- Carries the turning head, pan motor, legs and electronics of a desktop scanner. Datum: pan axis; z = 0 at the motor's mounting face; y rearward.
- Bearing 30 × 42 × 7: lower face z = 1.2; touch only its outer ring, outside 39 diameter.
- Bearing cap above: M3 screws from below at radius 27, at 70°, 190°, 310°; 2.5 peg at radius 24.5, 84°.
- NEMA 17 motor below, at (−71.9, 0), sliding 0.3 inward and 1.3 outward.
- Legs, 10 square, one M3 each: (−78, −31.4), (17.2, −31.4), (−76.5, 45), (17.2, 45).
- Circuit board below, M3: (−42, −31), (−15.5, −31), (−45.5, 45.5), (5.5, 46.5).
- Switch bracket on top, heading 120°: two M3 at radius 56, 10.5 either side. Its 10.5 wide switch hangs through from radius 60.4 outward. The bracket's tongue, 11 wide, reaches 1.6 down into the same opening, from radius 62 to 66.4.
- A turntable of radius 47 turns at z = 7.
- Head load: 5.5 N·m at the bearing.
- Indoors; motor case 45 °C. 50 a year.

Many holes, recesses and an odd outline at 50 a year suit a PLA print, laid underside down. It is 6 mm thick, which leaves 1 mm under the turntable. Outside the bearing cap nothing may stand proud there, so the leg screws' heads sink 3 mm and the board's nuts sit in 3.6 mm traps. The motor screws' heads sink 3 mm too.

A printed bore is too rough for a bearing, so the 42 mm seat is bored, 4.8 deep. It leaves a 1.2 mm lip with a 39 mm opening, which touches the outer ring alone.

The motor's sliding range is 1.6 mm, centred 0.5 outside its nominal place. Its screws run in slots 3.4 wide, and the pilot bore grows to 23.7 mm, which also lets a small pinion through. Sockets 0.6 deep keep the square legs from turning on their single screws. A notch 11.4 wide from radius 59.5 clears the hanging switch and takes the bracket's tongue with 0.2 mm each side.

CAD program (CadQuery, mm):

```python
"""Base plate."""

import math
import cadquery as cq

M3_CLEAR = 3.4
M3_HEAD = 5.5
NUT_POCKET = 5.8
INSERT_D = 4
LEAD_IN = 0.4
PAN_CENTRES = 71.9
MOTOR_HOLES = 31
PILOT_D = 22
MOTOR_SCREWS = [(x * MOTOR_HOLES / 2, y * MOTOR_HOLES / 2) for x in (-1, 1) for y in (-1, 1)]
PAN_TRAVEL, PAN_BIAS = 1.6, 0.5  # 0.3 in, 1.3 out
PAN_PILOT_BORE, PAN_MOTOR_CBORE = PILOT_D + PAN_TRAVEL + 0.1, M3_HEAD + PAN_TRAVEL + 0.1
LEG_W = 10
LEG_R = 1.2
LEG_SOCKET = 0.6
PLATE_T, PLATE_CBORE, LEG_CBORE, NUT_TRAP = 6, 3, 6.8, 3.6
PLATE_FRONT, PLATE_RIGHT, PLATE_LEFT, PLATE_NOSE, PLATE_REAR = -41, 28, -98, 17.5, 54
PLATE_OUTLINE = [(-63, 42, 9.6), (-79, 64.5, 9.3), (PLATE_LEFT, PLATE_NOSE, 10), (PLATE_LEFT, -PLATE_NOSE, 8), (-84, PLATE_FRONT, 9), (PLATE_RIGHT, PLATE_FRONT, 8),  # x, y, radius
                 (PLATE_RIGHT, PLATE_REAR, 9), (2, PLATE_REAR, 15), (-17, 68.5, 7)]
LEGS = [(-78, -31.4), (17.2, -31.4), (-76.5, 45), (17.2, 45)]
PAN_OD = 42
PAN_LIP = 1.2
PAN_OUTER_LAND = 39
CAP_CIRCLE = 27
CAP_ANGLE = 70
PEG_D = 2.5
PEG_H = 2.4
PEG_R = 24.5
PLATE_SEAT = PLATE_T - PAN_LIP
SEAT_W = 11
PAN_SEAT_ANGLE = 120
PAN_FOOT_SCREWS = (56, 10.5)
PAN_FOOT = (15, 37, 4)
PAN_NOTCH = (59.5, SEAT_W + 0.4)
BOARD_HOLES = [(-42, -31), (-15.5, -31), (-45.5, 45.5), (5.5, 46.5)]


def polar(radius, angle):
    return radius * math.cos(math.radians(angle)), radius * math.sin(math.radians(angle))


CAP_SCREWS = [polar(CAP_CIRCLE, CAP_ANGLE + 120 * k) for k in range(3)]
PEG = polar(PEG_R, CAP_ANGLE + 14)
PAN_FOOT_HOLES = [(PAN_FOOT_SCREWS[0], side * PAN_FOOT_SCREWS[1]) for side in (-1, 1)]
PAN_MOTOR = [(x - PAN_CENTRES - PAN_BIAS, y) for x, y in MOTOR_SCREWS]

plate = cq.Workplane("XY").polyline([c[:2] for c in PLATE_OUTLINE]).close().extrude(PLATE_T)
for x, y, radius in PLATE_OUTLINE:
    plate = plate.edges(cq.selectors.NearestToPointSelector((x, y, PLATE_T / 2))).fillet(radius)
plate = plate.faces(">Z").edges().chamfer(LEAD_IN)

plate = (
    plate.faces(">Z").workplane(origin=(0, 0, 0))
    # NEMA 17 face
    .pushPoints([(-PAN_CENTRES - PAN_BIAS, 0)]).hole(PAN_PILOT_BORE)
    .pushPoints(PAN_MOTOR).hole(PAN_MOTOR_CBORE, PLATE_CBORE)
    # slots under the motor screws' heads
    .pushPoints(PAN_MOTOR).slot2D(PAN_TRAVEL + M3_CLEAR, M3_CLEAR).cutThruAll()
    # seat of the 6806
    .pushPoints([(0, 0)]).cboreHole(PAN_OUTER_LAND, PAN_OD, PLATE_SEAT)
    .pushPoints(LEGS).cboreHole(M3_CLEAR, LEG_CBORE, PLATE_CBORE)
    .pushPoints(CAP_SCREWS + BOARD_HOLES).hole(M3_CLEAR)
    # clocks the bearing cap
    .pushPoints([PEG]).hole(PEG_D + 0.3, PEG_H + 0.6)
)

# inserts of the pan switch bracket, and the pan switch's notch
plate = (
    plate.faces(">Z").workplane(origin=(0, 0, 0))
    .transformed(rotate=(0, 0, PAN_SEAT_ANGLE))
    .pushPoints(PAN_FOOT_HOLES).hole(INSERT_D)
    .pushPoints([(PAN_NOTCH[0] + PAN_FOOT[0] / 2, 0)])
    .rect(PAN_FOOT[0], PAN_NOTCH[1]).cutThruAll()
)

plate = (
    plate.edges("%CIRCLE")
    .filter(lambda e: (abs(e.radius() - PAN_OD / 2) < 0.01 and e.Center().z > PAN_LIP + 1)
            or (abs(e.radius() - PAN_PILOT_BORE / 2) < 0.01 and e.Center().z < 1))
    .chamfer(LEAD_IN)
)

# traps for the board's nuts
trap = (
    cq.Workplane("XY", origin=(0, 0, PLATE_T - NUT_TRAP))
    .polygon(6, NUT_POCKET / math.cos(math.radians(30)))
    .extrude(NUT_TRAP)
    .rotate((0, 0, 0), (0, 0, 1), 30)
)
for x, y in BOARD_HOLES:
    plate = plate.cut(trap.translate((x, y, 0)))

# sockets that keep the legs square
sockets = (
    cq.Workplane("XY")
    .pushPoints(LEGS)
    .rect(LEG_W + 0.4, LEG_W + 0.4)
    .extrude(LEG_SOCKET)
    .edges("|Z")
    .fillet(LEG_R)
)
plate = plate.cut(sockets)

result = plate
```
